This cross member carries the nose of a 130 kg guided vehicle on two swivel castors, with the electrics above them. Datum: centreline x = 0, castor line y = 0 (rearward positive), underside z = 0.

It joins two steel side walls with inner faces at x = ±200. Each castor is centred at x = ±130, and its wheel trails the swivel axis by 26 mm. Its 3 mm top plate, 70 mm square, has four 9 mm holes at ±26 mm both ways and presses up with 400 N. A tag reader hangs below on M6 screws at x = ±30, y = ±30. The electrics plate stands above on M5 screws at x = ±160, y = −82 and 53.

The front wall is at y = −126, and the reader's lead rises at y = 84. Castors must be changed from below with the electrics in place. Dry halls; 300 a year.

The plate must span 400 mm and take screws from both sides, with no access to nuts under the electrics. I make it from 8 mm S235, laser cut, welded to both walls, then tapped and, with the threads plugged, powder coated. Eight millimetres gives the M8 castor bolts one diameter of thread, so they go in from below with no nuts.

Each castor's axis is 70 mm from its wall, and the trail can swing the wheel inward to 96 mm: 400 × 96 = 38.4 Nm. The plate is 158 mm deep, from y = −94 to 64, which takes in every screw and stays clear of the front wall and the reader's lead. At the weakest line, a 32 mm window and two M8 holes leave 110 mm, so the stress is 38,400 / 1,173 = 33 MPa. Tapping follows welding, so that heat and spatter can't spoil the threads. The laser cuts the holes for M8, M6 and M5 at 6.8, 5.0 and 4.2 mm, since the threads' full 8, 6 and 5 mm would leave a tap nothing to cut.

CAD program (CadQuery, mm):

```python
"""Caster plate. Here y = 0 is the vehicle's bumper face, and the castor line is y = 282; the underside is z = 0."""

import cadquery as cq

SIDES = (-1, 1)


def pair(x, y):
    return [(-x, y), (x, y)]


def grid(x, y, middle=(0, 0)):
    return [(middle[0] + i * x, middle[1] + j * y) for i in SIDES for j in SIDES]


HALF = 200  # to the inner face of a side plate
PLATE = 8
CASTER_X = 130
CASTER_Y = 282
CASTER_HOLES = (26, 26)
CASTER_BOLTS = [p for s in SIDES for p in grid(*CASTER_HOLES, (s * CASTER_X, CASTER_Y))]
READER_SCREWS = grid(30, 30, (0, CASTER_Y))
PANEL_SCREWS = pair(160, 200) + pair(160, 335)

window = cq.Workplane("XY").moveTo(0, 218).rect(220, 32).extrude(PLATE).edges("|Z").fillet(8)

plate = (
    cq.Workplane("XY")
    .moveTo(-HALF, 188)
    .rect(2 * HALF, 346 - 188, centered=False)
    .extrude(PLATE)
    .faces(">Z")
    .workplane(origin=(0, 0, 0))
    .pushPoints(CASTER_BOLTS)
    .hole(6.8)  # to be tapped M8
    .pushPoints(READER_SCREWS)
    .hole(5)  # M6
    .pushPoints(PANEL_SCREWS)
    .hole(4.2)  # M5
    .cut(window)
)

result = plate
```
